- Closes the underside of a model car's servo and clamps its lead. 100,000 a year.
- Datum: middle of the underside, z up. The case above starts at z 1.7 mm, 37.3 × 15.3 mm outside with 1 mm walls.
- Four screws at x ±16.7, y ±5.7 mm: Ø1.6 shank, head Ø3 × 0.9 mm. Heads may not stand proud.
- Circuit board over it: underside z 2.4 mm, x −7 to 14, 11 mm wide; solder points hang to z 1.7. It must not sag when the car lands.
- Soft grommet in a 5.8 mm wide notch of the −x end wall, centred at z 3.5; its 2.75 mm neck must be squeezed to 2.4 mm.
- Outdoors, dust, −5 to 50 °C.

The solder points leave little height, so I hollow the inside to a 1 mm floor. That keeps 0.7 mm under the solder. Two Ø1.6 mm pegs at y ±2.75 mm, halfway out to the board's edges, end 0.3 mm below the board and catch it if it bends.

Lips 0.8 mm thick rise 0.8 mm into the case with 0.1 mm of play. They locate the cover and make dust turn a corner. At the lead's end a tongue rises to z 2.3 mm. With the notch's roof at 4.7 mm, that leaves the 2.4 mm that squeezes the grommet, so closing the case also clamps the lead.

The corners stay solid for the screws. Recesses 0.9 mm deep sink the heads flush and leave 0.8 mm under them. Glass-filled nylon, moulded and parted at the seam, keeps the thin floor stiff; the outside tapers 2° towards the bottom.

The model, in FreeCAD:

```python
"""Bottom cover."""

import math

import FreeCAD as App
import Part
from FreeCAD import Vector

DRAFT = 0.5
SLOPE = math.tan(math.radians(DRAFT))
CASE_L, CASE_W, CORNER_R = 37, 15, 0.9
BASE_SEAM, SEAM = 1.7, 17.2
FLARE = (SEAM - BASE_SEAM) * SLOPE
WALL = 1
DECK = 1.1
RIB = 0.8
LEAD_IN = 0.3
LIP_H, LIP_PLAY = 0.8, 0.1
SCREW_X, SCREW_Y = 16.7, 5.7
SCREWS = [(sx * SCREW_X, sy * SCREW_Y) for sx in (-1, 1) for sy in (-1, 1)]
SCREW_HOLE_D = 1.85
RECESS_H, RECESS_R, RECESS_X, RECESS_Y = 0.9, 1.6, 15.6, 4.6
OUTPUT_X = -6
OUTPUT_CENTRES = 8.45
MIDDLE_X = OUTPUT_X + OUTPUT_CENTRES
DECK_Z = 16.3
DECK_UNDER = DECK_Z - DECK
MOTOR_L = 12
MOTOR_Z = DECK_UNDER
BOARD_T = 0.8
BOARD_W = 11
BOARD_Z = MOTOR_Z - MOTOR_L - BOARD_T
LEAD_Z = 3.5
NOTCH_W = 5.8
NOTCH_H = 2.4
END_WALL_X = -CASE_L / 2 - FLARE


def rectangle(length, width, z):
    x, y = length / 2, width / 2
    return Part.makePolygon([Vector(-x, -y, z), Vector(x, -y, z), Vector(x, y, z), Vector(-x, y, z), Vector(-x, -y, z)])


def rounded_rectangle(length, width, r, z, cx=0, cy=0):
    x0, x1 = cx - length / 2, cx + length / 2
    y0, y1 = cy - width / 2, cy + width / 2
    k = r * (1 - math.sqrt(0.5))
    edges = [
        Part.LineSegment(Vector(x0 + r, y0, z), Vector(x1 - r, y0, z)),
        Part.Arc(Vector(x1 - r, y0, z), Vector(x1 - k, y0 + k, z), Vector(x1, y0 + r, z)),
        Part.LineSegment(Vector(x1, y0 + r, z), Vector(x1, y1 - r, z)),
        Part.Arc(Vector(x1, y1 - r, z), Vector(x1 - k, y1 - k, z), Vector(x1 - r, y1, z)),
        Part.LineSegment(Vector(x1 - r, y1, z), Vector(x0 + r, y1, z)),
        Part.Arc(Vector(x0 + r, y1, z), Vector(x0 + k, y1 - k, z), Vector(x0, y1 - r, z)),
        Part.LineSegment(Vector(x0, y1 - r, z), Vector(x0, y0 + r, z)),
        Part.Arc(Vector(x0, y0 + r, z), Vector(x0 + k, y0 + k, z), Vector(x0 + r, y0, z)),
    ]
    return Part.Wire([e.toShape() for e in edges])


def case_room(inset, low, high, post_r):
    """The drafted inside of a case moulding, between its four screw posts."""
    draw = (high - low) * SLOPE
    top_r = post_r + draw
    length, width = CASE_L - 2 * inset, CASE_W - 2 * inset
    room = Part.makeLoft([rectangle(length, width, low), rectangle(length - 2 * draw, width - 2 * draw, high)], True, True)
    posts = []
    for sx in (-1, 1):
        for sy in (-1, 1):
            x, y = sx * (SCREW_X + top_r), sy * (SCREW_Y + top_r)
            size = 4 * top_r - 2 * draw
            posts.append(Part.makeLoft([
                rounded_rectangle(size, size, post_r, low, x, y),
                rounded_rectangle(4 * top_r, 4 * top_r, top_r, high, x, y),
            ], True, True))
    return room.cut(posts)


base_l, base_w, base_r = CASE_L + 2 * FLARE, CASE_W + 2 * FLARE, CORNER_R + FLARE
base_in = BASE_SEAM * math.tan(math.radians(2))
cover = Part.makeLoft([
    rounded_rectangle(base_l - 2 * base_in, base_w - 2 * base_in, base_r - base_in, 0),
    rounded_rectangle(base_l, base_w, base_r, BASE_SEAM),
], True, True)

# locating lips, the tongue under the strain relief, the tray, and two stops just under the board
inset = WALL - FLARE + LIP_PLAY
lip_l, lip_w, pad_r = CASE_L - 2 * inset, CASE_W - 2 * inset, RECESS_R + RIB
lip_top = BASE_SEAM + LIP_H
side_x, end_y = SCREW_X - pad_r, SCREW_Y - pad_r
lips = [
    Part.makeBox(2 * side_x, RIB, lip_top - WALL, Vector(-side_x, -lip_w / 2, WALL)),
    Part.makeBox(2 * side_x, RIB, lip_top - WALL, Vector(-side_x, lip_w / 2 - RIB, WALL)),
    Part.makeBox(RIB, 2 * end_y, lip_top - WALL, Vector(lip_l / 2 - RIB, -end_y, WALL)),
]
lips = [
    lip.makeChamfer(LEAD_IN, [
        e for e in lip.Edges
        if e.CenterOfMass.z > lip_top - 0.01
        and (abs(e.CenterOfMass.x) > lip_l / 2 - 0.1 or abs(e.CenterOfMass.y) > lip_w / 2 - 0.1)
    ])
    for lip in lips
]
tray = case_room(inset, -BASE_SEAM, -WALL, pad_r).mirror(Vector(0, 0, 0), Vector(0, 0, 1))
tongue_w = NOTCH_W - 0.2
tongue = Part.makeBox(WALL, tongue_w, LEAD_Z - NOTCH_H / 2 - BASE_SEAM, Vector(END_WALL_X, -tongue_w / 2, BASE_SEAM))
stops = [
    Part.makeCylinder(RIB, BOARD_Z - 0.3 - WALL, Vector(MIDDLE_X, sy * BOARD_W / 4, WALL))
    for sy in (-1, 1)
]
cover = cover.cut(tray).multiFuse(lips + [tongue] + stops).removeSplitter()

# corner recesses for the screw heads
for x, y in SCREWS:
    corner_x = math.copysign(RECESS_X + 2, x)
    corner_y = math.copysign(RECESS_Y + 2, y)
    recess = Part.makeCylinder(RECESS_R, RECESS_H, Vector(x, y, 0))
    recess = recess.fuse(Part.makeBox(4, 4, RECESS_H, Vector(corner_x - 2, corner_y - 2, 0))).removeSplitter()
    cover = cover.cut(recess)
    cover = cover.cut(Part.makeCylinder(SCREW_HOLE_D / 2, BASE_SEAM, Vector(x, y, 0)))

result = cover.removeSplitter()
Part.show(result)
```
